This is the floor of a small quadcopter; we need 1,000 a year. It clamps four 7 mm thick arm roots from below, and each rotor pulls up with 21 N as far as 93 mm outside the clamp. From the centre of the aircraft, nose toward -y, M3 screws pass at (±6.5, -15), (±26.5, -29), (±7, 4) and (±28, 14.5) for the arms, (±15.5, -28.5), (±17.5, 28.5) and (±9.5, 80) for standoffs, and (±14, -90) and (±14, -79) for the camera cage. A key must reach four screws above it on a 30.5 mm square. A video unit is held by M2 screws on a 25.5 mm square about (0, 53). A capacitor, 12.5 mm across and 30 long, lies along the middle about y = -53.5 and has to be tied down. Crashes and wet grass are normal, and the price is tight.

Everything here is flat and in one plane, so I rout the plate from 2.5 mm woven carbon-fibre epoxy laminate, with the fibres along and across the aircraft. Phenolic is cheaper and a little lighter, but it fails here: it takes up water at its routed edges, and it breaks at about 100 MPa in bending. Across the front windows only 17.4 mm of width is left, a section modulus of 18 mm³, so in phenolic the plate alone breaks at 1.8 N m. That is 52 N upward at the foremost cage screws, 35 mm ahead of the windows' rear end, and less than the 84 N that the four rotors pull. The carbon laminate costs more, but at about 500 MPa it bears five times as much, 9 N m or about 260 N at those screws, and it stands wet grass. Its routed edges are sharp and it conducts, so the windows' edges are sanded smooth, to spare the capacitor's sleeve and its tie. The arm bending, 21 N × 93 mm or about 2 N m, is shared with the clamp's other side, so the plate is broad, 65 mm, only where the roots lie. Ahead it narrows to 32 mm and widens again to 36 under the cage; behind, it is 34 mm wide under the video unit.

Holes are 3.2 mm for M3 and 2.2 for M2, and each keeps at least 2 mm of laminate to the edge. The four on the 30.5 mm square only let a key through. Two windows in the front bay leave a 5 mm rib between them, and the capacitor's tie goes round that rib. Two more windows at the tail save mass. Outline and window corners are rounded to 1.6 mm, so a 3 mm cutter can follow them.

CAD program (build123d, mm):

```python
"""Bottom plate."""

from build123d import *

PLATE_T = 2.5  # woven carbon-fibre epoxy laminate, fibres along x and y
M3_HOLE = 3.2
M2_HOLE = 2.2
CORNER_R = 1.6
STACK_PITCH = 30.5  # standard 30.5 mm board pattern
FRONT_POST, MIDDLE_POST, TAIL_POST = (15.5, -28.5), (17.5, 28.5), (9.5, 80)
FRONT_ARM_SCREWS = [(6.5, -15), (26.5, -29)]
REAR_ARM_SCREWS = [(7, 4), (28, 14.5)]
CAGE_SCREW_X = 14
CHIN_SCREW_Y = -90
CAGE_FOOT_Y = -79
VIDEO_Y, VIDEO_PITCH = 53, 25.5  # standard 25.5 mm video unit pattern
CLAMP_EDGE = [(29, -33.3), (31.5, -29), (28.5, -24), (21, -15), (21, 5.5), (30, 10), (32.6, 14.5), (29.5, 19), (21.5, 26), (21.5, 32.7)]
BOTTOM_EDGE = [(8, -94), (10.5, -97), (16, -97), (18, -94), (18, -77), (16.2, -74.5), (16.2, -33.3), *CLAMP_EDGE, (17, 37), (17, 69), (14, 75), (14, 84)]
BOTTOM_WINDOWS = [[(2.5, -72), (10, -68), (10, -55), (2.5, -52)], [(2.5, 66), (8.5, 66), (8.5, 74), (2.5, 74)]]


def both(points):
    """Points of the left side, and their twins on the right."""
    return [(side * x, y) for x, y in points for side in (1, -1)]


def whole(half):
    """The closed outline that a left half and its mirror image make."""
    return [*half, *((-x, y) for x, y in reversed(half))]


def square(pitch, y=0):
    return both([(pitch / 2, y - pitch / 2), (pitch / 2, y + pitch / 2)])


def anticlockwise(points):
    return points[::-1] if sum(a[0] * b[1] - b[0] * a[1] for a, b in zip(points, [*points[1:], points[0]])) < 0 else points


def polygon(points, radius=0):
    """A face through the points, with its corners rounded."""
    with BuildSketch(mode=Mode.PRIVATE) as sketch:
        Polygon(*anticlockwise(points), align=None)
        if radius:
            fillet(sketch.vertices(), radius)
    return sketch.sketch


ARM_SCREWS = both(FRONT_ARM_SCREWS + REAR_ARM_SCREWS)
SHORT_POSTS, TAIL_POSTS = both([FRONT_POST, MIDDLE_POST]), both([TAIL_POST])
STACK_SCREWS, VIDEO_SCREWS = square(STACK_PITCH), square(VIDEO_PITCH, VIDEO_Y)
CHIN_SCREWS, CAGE_FOOT_SCREWS = both([(CAGE_SCREW_X, CHIN_SCREW_Y)]), both([(CAGE_SCREW_X, CAGE_FOOT_Y)])


def paired_windows(outlines, radius):
    return [polygon([(side * x, y) for x, y in points], radius) for points in outlines for side in (1, -1)]


with BuildPart() as plate:
    with BuildSketch():
        add(polygon(whole(BOTTOM_EDGE), CORNER_R))
        add(paired_windows(BOTTOM_WINDOWS, CORNER_R), mode=Mode.SUBTRACT)
    extrude(amount=PLATE_T)
    with Locations(*ARM_SCREWS, *SHORT_POSTS, *TAIL_POSTS, *STACK_SCREWS, *CHIN_SCREWS, *CAGE_FOOT_SCREWS):
        Hole(M3_HOLE / 2)
    with Locations(*VIDEO_SCREWS):
        Hole(M2_HOLE / 2)

result = plate.part
```
